An upright thruster, 56 mm across, stands in a round well of 110 mm in a foam float, above the flat deck of an underwater vehicle. Two supports, one on each side, grip it above the deck. The upper end of its tube lies 53.5 mm above the deck's top face, and from there the tube reaches down through an opening in the deck. On each side a tongue of the deck, 26 mm wide, reaches in to 33 mm from the thruster's axis. The thrust is 60 N, up or down, shared by both. Two bands, 12 mm wide, go round body and supports together. The HDPE deck is 15 mm thick and can be reached from below only. In sea water; 200 a year.

With one support the thrust would tip it; with two opposite ones each sees 30 N beside its own foot. I saw the blocks from HDPE, 24 mm wide and 53.5 mm high, and hollow one side to the body's 56 mm.

The back lies 52 mm from the thruster's axis. Its corners are then at √(52² + 12²) = 53.4 mm, which leaves 1.6 mm to the wall of the well.

Slots of 18 × 6 mm pass the bands, with 5 mm of plastic between slot and body. As the deck can be reached only from below, two M5 threads go 22 mm up into the block's end. They lie 45 mm from the axis, behind the lower slot, with 3.5 mm between thread and slot.

CAD program (build123d, mm):

```python
"""Vertical saddle. One stands on each side of the thruster, so that the thrust tilts neither.
Drawn upside down: z runs down from the block's top to its foot on the deck, at z = 53.5; x = y = 0 is the thruster's axis"""

from build123d import *

PITCH = {2: 0.4, 2.5: 0.45, 3: 0.5, 4: 0.7, 5: 0.8, 6: 1, 8: 1.25, 10: 1.5, 12: 1.5}  # ISO 261, coarse, but M12 fine
PLATE = 15
DECK_Z = 218
DECK_TOP = DECK_Z + PLATE / 2
FRAME_THREAD = 22
THRUSTER_D = 56
VERTICAL_Z = 279
BAND_HEEL = 33
BAND_WAY = (18, 6)
VERTICAL_HEEL, UPPER_SADDLE_W, VERTICAL_SCREW, VERTICAL_BANDS = 52, 24, (45, 6), (12, 41)
SIDES = (-1, 1)  # the two threads, to either side of the block's middle


def outline(corners):
    """A polygon; a third number rounds that corner, or chamfers it if negative."""
    with BuildSketch() as sketch:
        Polygon(*[c[:2] for c in corners], align=None)
        for x, y, size in (c for c in corners if len(c) > 2):
            corner = sketch.vertices().sort_by_distance((x, y, 0))[0]
            fillet(corner, size) if size > 0 else chamfer(corner, -size)
    return sketch.sketch


def half_section(corners):
    """The outline of a turned piece, as (radius, z)."""
    return (Plane.XZ * outline(corners)).faces()


def drilled(d, depth):
    """Depth of the core hole under a blind thread."""
    return depth + 2 * PITCH[d]


class Tapped(BasePartObject):
    """Blind thread down from z = 0, with its core hole and the drill's point."""

    def __init__(self, d, depth):
        core, floor = round(d - PITCH[d], 2) / 2, -drilled(d, depth)
        steps = [(0, 0.5), (0, floor - 0.6 * core), (core, floor), (core, -depth), (d / 2, -depth), (d / 2, 0.5)]
        super().__init__(Solid.revolve(half_section(steps)[0], 360, Axis.Z), mode=Mode.SUBTRACT)


class Bore(BasePartObject):
    """Round hole from z = 0 down to depth, and up by above."""

    def __init__(self, d, depth, above=0.5):
        super().__init__(Solid.make_cylinder(d / 2, depth + above, Plane.XY.offset(-depth)), mode=Mode.SUBTRACT)


VERTICAL_SPAN = (0, VERTICAL_Z - DECK_TOP)
VERTICAL_HOLES = [Pos(VERTICAL_SCREW[0], s * VERTICAL_SCREW[1], VERTICAL_SPAN[1]) for s in SIDES]


def band_ways(bands):
    with BuildSketch(Plane.XZ) as ways:
        with Locations(*[(BAND_HEEL + BAND_WAY[1] / 2, z) for z in bands]):
            SlotOverall(*BAND_WAY, rotation=90)
    return ways.sketch


def saddle(heel, width, span, bands):
    with BuildPart() as block:
        with Locations((0, 0, span[0])):
            Box(heel, width, span[1] - span[0], align=(Align.MIN, Align.CENTER, Align.MIN))
            Bore(THRUSTER_D, 0, above=span[1] - span[0])
        extrude(band_ways(bands), width, both=True, mode=Mode.SUBTRACT)
    return block.part


with BuildPart() as block:
    add(saddle(VERTICAL_HEEL, UPPER_SADDLE_W, VERTICAL_SPAN, VERTICAL_BANDS))
    with Locations(*VERTICAL_HOLES):
        Tapped(5, FRAME_THREAD)

result = block.part
```
